The rear cap of a shielded jack grips cables of 5.5 to 8 mm between a fixed half collar and this sliding one, which a thumb closes and which also earths the cable's screen. With the origin on the cap's deck at its centre and y toward the fixed half, that half has its flat face at y 0.9, is 10.4 wide, and has a bore of radius 4.6 centred at y 0.3; ratchet teeth run along its sides at z 3.35 to 3.9 under a flange that reaches z 5.4. The deck is 0.8 thick, with a track 15.6 wide and two slots at x ±5.3 to 6.3 that widen inward to x 4.7 at their loading end, and a stop below it at y -4.1. The jaw carries a flat U-shaped pawl spring, 0.5 thick and 12.4 wide, and a bowed leaf, 10.3 x 3.8 x 0.3, that presses the cable with up to 21 N, and its half of a 50 N cable pull lifts it off the deck with 25 N; 1,000,000 a year.

The jaw has to conduct and stay stiff under 21 N, so it is cast in zinc, hot chamber, and nickel plated. Cast zinc is no spring, so the clicking is left to the pawl spring, which slides into a slot 0.65 mm high under the flange.

A pocket behind two lips takes the leaf, which in turn locks the pawl spring in. The leaf's ends sit behind the lips and its bow faces the cable.

A plate 0.7 mm thick slides on the deck, and two arms run beside the fixed half with 0.1 mm of play. Under the deck, each peg ends in a foot 0.6 mm thick that reaches 0.5 mm past the slot's edge. It drops in at the wide end and then can't lift: at 12.5 N a foot, its 1.3 x 0.6 mm root sees 16 MPa in shear. From the stop to the fixed half the jaw travels 4.5 mm. One slide in the die forms the arms, the pawl slot and the gaps over the feet, and another the neck.

The model, in OpenSCAD:

```openscad
// Clamp jaw. Its x and y are the brief's, but z 0 lies 15.2 below the top of the cap's deck.

$fn = 96;

DRAFT = 0.6;
FIT = 0.1;
ROOF_Z = 14.4;
DECK_Z = 15.2;
TRACK_X = 7.8;
BORE_R = 4.6;
BORE_AT = 0.3;
FLANGE_X = 6.2;
FLANGE_Y = 6.8;
FLANGE_Z0 = 19.1;
FLANGE_Z1 = 20.6;
FLANGE_R = 1.5;
RACK_Z = 18.55;
JAW_Y = -2.8;
PLATE_Y0 = -7.6;
PLATE_Y1 = -0.7;
PLATE_T = 0.7;
NECK_Y = 3.6;
ARM_X = 5.3;
ARM_Y = 1.2;
PEG_X = 5.4;
PEG_Y0 = -3.3;
PEG_Y1 = -2;
FOOT_X = 4.8;
FOOT_T = 0.6;
LEAF_X = 5.15;
LEAF_Y = -3.85;
LEAF_T = 0.3;
LEAF_LIP = 3.9;  // the jaw's lips press on the bow from here outward
PAWL_Y0 = -4.85;
CORNER_R = 0.2;
EDGE_R = 0.15;
eps = 0.01;

top = RACK_Z - FIT;
under = ROOF_Z - FIT;

// A block with these sizes at z0, narrowing toward z1 by the draft.
module block(x0, x1, y0, y1, z0, z1, draft = 0) {
    inset = 2 * (z1 - z0) * tan(draft);
    translate([(x0 + x1) / 2, (y0 + y1) / 2, z0])
        linear_extrude(z1 - z0, scale = [1 - inset / (x1 - x0), 1 - inset / (y1 - y0)])
            square([x1 - x0, y1 - y0], center = true);
}

// A round post whose top edge is rounded by EDGE_R.
module post(r, h) {
    rotate_extrude()
        polygon([
            [0, 0], [r, 0],
            for (a = [0:10:90]) [r - EDGE_R * (1 - cos(a)), h - EDGE_R * (1 - sin(a))],
            [0, h]
        ]);
}

// A slab from -x to x with corners r0 at y0 and r1 at y1, and a rounded top edge.
module slab(x, y0, y1, h, r0, r1) {
    hull()
        for (s = [-1, 1]) {
            translate([s * (x - r0), y0 + r0, 0]) post(r0, h);
            translate([s * (x - r1), y1 - r1, 0]) post(r1, h);
        }
}

// Flange with the cable's seat, plate that slides on the deck, and the oval neck between them
module seat() {
    translate([0, BORE_AT, 0])
        rotate_extrude()
            polygon([
                [0, FLANGE_Z0 - eps], [BORE_R, FLANGE_Z0 - eps],
                for (a = [0:10:90])
                    [BORE_R + EDGE_R * (1 - cos(a)), FLANGE_Z1 - EDGE_R * (1 - sin(a))],
                [BORE_R + EDGE_R, FLANGE_Z1 + eps], [0, FLANGE_Z1 + eps]
            ]);
}

module flange() {
    difference() {
        translate([0, 0, FLANGE_Z0])
            slab(FLANGE_X, -FLANGE_Y, JAW_Y, FLANGE_Z1 - FLANGE_Z0, FLANGE_R, CORNER_R);
        seat();
    }
}

module plate() {
    difference() {
        translate([0, 0, DECK_Z])
            slab(TRACK_X - FIT, PLATE_Y0, PLATE_Y1, PLATE_T, 1, CORNER_R);
        block(-ARM_X, ARM_X, JAW_Y, PLATE_Y1 + 1, DECK_Z - 1, DECK_Z + PLATE_T + 1);
    }
}

module neck() {
    translate([0, JAW_Y, DECK_Z])
        linear_extrude(FLANGE_Z0 - DECK_Z + eps)
            intersection() {
                scale([FLANGE_X, NECK_Y]) circle(r = 1);
                translate([-TRACK_X, -FLANGE_Y]) square([2 * TRACK_X, FLANGE_Y]);
            }
}

// Arm that slides beside the fixed half; cast zinc is no spring, so the pawl spring forms its top
module arm() {
    translate([ARM_X, 0, 0])
        rotate([90, 0, 90])
            linear_extrude(FLANGE_X - ARM_X)
                polygon([
                    [JAW_Y - eps, DECK_Z], [ARM_Y, DECK_Z], [ARM_Y, top - 0.4],
                    [ARM_Y - 0.7, top], [JAW_Y - eps, top]
                ]);
}

// Peg, and the foot that holds the jaw down
module peg() {
    block(PEG_X, FLANGE_X, PEG_Y0, PEG_Y1, under - eps, DECK_Z + eps);
}

module foot() {
    block(FOOT_X, FLANGE_X, PEG_Y0, PEG_Y1, under - FOOT_T, under);
}

module jaw() {
    flange();
    difference() {
        union() {
            plate();
            neck();
            for (m = [0, 1])
                mirror([m, 0, 0]) {
                    arm();
                    peg();
                    foot();
                }
        }
        // Slot for the pawl spring, and the lipped pocket for the cable spring, which locks it in
        block(-FLANGE_X - eps, FLANGE_X + eps, PAWL_Y0, 0, top, FLANGE_Z0 + 1);
        block(-LEAF_LIP, LEAF_LIP, LEAF_Y, 0, DECK_Z - eps, top + eps, DRAFT);
        block(-LEAF_X - FIT, LEAF_X + FIT, LEAF_Y, LEAF_Y + LEAF_T + FIT, DECK_Z - eps, top + eps, DRAFT);
    }
}

jaw();
```
